- Holds a ball bearing, 12 x 28 x 8 mm, whose outer ring runs on the back of a toothed belt in a robot wrist and tensions it.
- Base: a flat machined face with one M5 thread. The belt is 9 mm wide and its middle runs 8.5 mm above that face.
- Adjustment: from its nominal place the bearing must move 2.5 mm toward the belt and 0.5 mm away. The thread stands 1 mm nearer the belt than that place.
- The bearing's inner ring is 17.6 mm across outside; nothing fixed may touch the outer ring.
- On top: an M5 screw with a washer of 15 mm.
- The belt presses with about 250 N by estimate.
- Two in each robot, 200 a year.

Tension is set by shifting the whole bearing, so the bush itself slides on its screw. A bore of 8 mm round an M5 leaves 1.5 mm each way. With the thread 1 mm toward the belt, that becomes the 2.5 mm in and 0.5 mm out that are asked, with no slot or slide.

Once set, friction holds it. A clamp force of 4 kN at a friction of 0.15 holds 600 N, against 250 from the belt.

The foot is 16 mm across, less than the inner ring's 17.6, and 4.5 mm high, which puts the middle of the bearing at 8.5 mm. The bearing presses onto 12.01 mm. Its seat ends at 12.6 mm, 0.1 above the bearing, so the washer clamps the bush and does not load the bearing. It is turned from C45 bar.

The part in CadQuery (millimetres):

```python
"""Idler bush."""

import cadquery as cq

SNUG = 0.01

IDLER_UP, IDLER_TOP, IDLER_BORE = 4.5, 12.6, 8

result = (
    cq.Workplane("XY")
    .circle(16 / 2)
    .extrude(IDLER_UP)
    .edges("%CIRCLE")
    .chamfer(0.3)
    .faces(">Z")
    .workplane()
    .circle((12 + SNUG) / 2)
    .extrude(IDLER_TOP - IDLER_UP)
    .faces(">Z")
    .edges()
    .chamfer(0.3)
    .faces(">Z")
    .workplane()
    .hole(IDLER_BORE)
)
```
